- End beam of a low floor frame that carries two roller lanes for a 1,000 kg pallet.
- Datum: the beam's middle. It fits between two 70 mm corner cubes, 770 mm apart face to face, and is flush with them on all sides.
- Corner plates overlap its outer face, with an M10 bolt at x = ±350, mid-height.
- The lanes lie on its top, with an M10 bolt at x = ±280 on the centreline.
- Feet: one under each cube (x = ±420), and one under the middle, held by two M6 screws at (-23, -23) and (23, 23).
- Other kit pieces may be added at any 70 mm step. Their pattern is one M10 hole with four M6 holes round it on a 46 mm square.
- Nuts must be reachable from inside the frame.
- Worst load: 4,905 N down at one lane bolt, from a stiff lane that lies across the beam's full width.
- Indoors; 100 a year.

The nuts need an open side and the neighbours need three flat faces, so this is a channel, 70 x 70 mm, open to the inside of the frame. I make it 769 mm long, which leaves 1 mm for fitting between the cubes.

With feet at 0 and 420, 4,905 N at 280 bends it by 4,905 x 280 x 140/420 = 458 N m. In 2 mm sheet, less the M10 holes, the section modulus is about 9,200 mm³, so the stress is 50 MPa. S235 takes that, as the stiff lane settles over the web.

All three faces carry the full kit pattern at eleven steps of 70 mm, with 11 and 6.6 mm clearance holes. The bolts asked for fall on it, and so does any later add-on.

A hundred beams a year don't pay for forming rolls, so the blank is laser-cut and bent twice, then powder coated red. Its edges are broken by 0.3 mm.

The model, in build123d:

```python
"""Station cross beam."""

from collections import Counter
from itertools import product as pairs
from build123d import *

GRID = 70
HALF = GRID / 2
KIT_PATTERN = list(pairs((-23, 23), (-23, 23)))  # four M6 holes round each M10 hole
CLEAR = {3: 3.4, 4: 4.5, 5: 5.5, 6: 6.6, 10: 11, 12: 13}
BEAM_T = 2
EDGE_BREAK = 0.3  # on cut pieces that aren't tumbled; large blanks are brushed before bending
X, Y, Z = Vector(1, 0, 0), Vector(0, 1, 0), Vector(0, 0, 1)
CUT = Mode.SUBTRACT


def plane(axis, at):
    return {"X": Plane.YZ.offset(at), "Y": Plane.XZ.offset(-at), "Z": Plane.XY.offset(at)}[axis]


def raise_sketch(sketch, axis, lo, hi, mode):
    extrude(sketch, amount=hi - lo, dir={"X": X, "Y": Y, "Z": Z}[axis], mode=mode)


def prism(axis, lo, hi, corners, mode=Mode.ADD):
    """An outline of corners (u, v) or (u, v, radius)."""
    with BuildSketch(plane(axis, lo)) as outline:
        Polygon(*(c[:2] for c in corners), align=None)
        for c in corners:
            if len(c) > 2 and c[2]:
                fillet(outline.vertices().sort_by_distance(c[:2])[0], c[2])
    raise_sketch(outline.sketch, axis, lo, hi, mode)


def rounds(axis, lo, hi, d, points=((0, 0),), mode=Mode.ADD):
    with BuildSketch(plane(axis, lo)) as circles:
        with Locations(*points):
            Circle(d / 2)
    raise_sketch(circles.sketch, axis, lo, hi, mode)


def holes(axis, lo, hi, d, points=((0, 0),)):
    rounds(axis, lo, hi, d, points, CUT)


def fold(axis, lo, hi, line, t, mode=Mode.ADD):
    """Bent sheet: line runs along one face, the metal lies to its left, and the inside radius is t."""
    near = [Vector(*p) for p in line]
    ways = [(b - a).normalized() for a, b in zip(near, near[1:])]
    left = [Vector(-w.Y, w.X) for w in ways]
    far = [p + (a + b) * (t / (1 + a.dot(b))) for p, a, b in zip(near, left[:1] + left, left + left[-1:])]
    turns = [0, *(1 if a.cross(b).Z > 0 else -1 for a, b in zip(ways, ways[1:])), 0]
    radius = {0: 0, 1: 2 * t, -1: t}
    prism(axis, lo, hi, [(p.X, p.Y, radius[k]) for p, k in zip(near, turns)] + [(p.X, p.Y, radius[-k]) for p, k in zip(far, turns)][::-1], mode)


def break_edges(piece, t, edge):
    """Chamfers the outline and the holes of a sheet piece on both faces. An edge of 0 leaves them as the laser cuts them."""
    if edge:
        skin = [f for f in piece.faces() if 2 * f.area > t * f.outer_wire().length]
        rims = Counter(e for f in skin for e in f.edges())
        chamfer([e for e, faces in rims.items() if faces == 1], edge)


def shifted(points, by):
    return [(u + by[0], v + by[1]) for u, v in points]


def grid_line(count):
    return [(k - (count - 1) / 2) * GRID for k in range(count)]


edge = EDGE_BREAK
steps = 11
edge = edge
button_hole = False

with BuildPart() as beam:
    half, centres = (steps * GRID - 1) / 2, [(x, 0) for x in grid_line(steps)]
    fold("X", -half, half, [(HALF, HALF), (-HALF, HALF), (-HALF, -HALF), (HALF, -HALF)], BEAM_T)
    small = [p for c in centres for p in shifted(KIT_PATTERN, c)]
    holes("Y", -HALF, -HALF + BEAM_T, CLEAR[10], centres + [(0, 0)] * button_hole)
    holes("Y", -HALF, -HALF + BEAM_T, CLEAR[6], small)
    holes("Z", -HALF, HALF, CLEAR[10], centres)
    holes("Z", -HALF, HALF, CLEAR[6], small)
    break_edges(beam, BEAM_T, edge)

result = beam.part
```
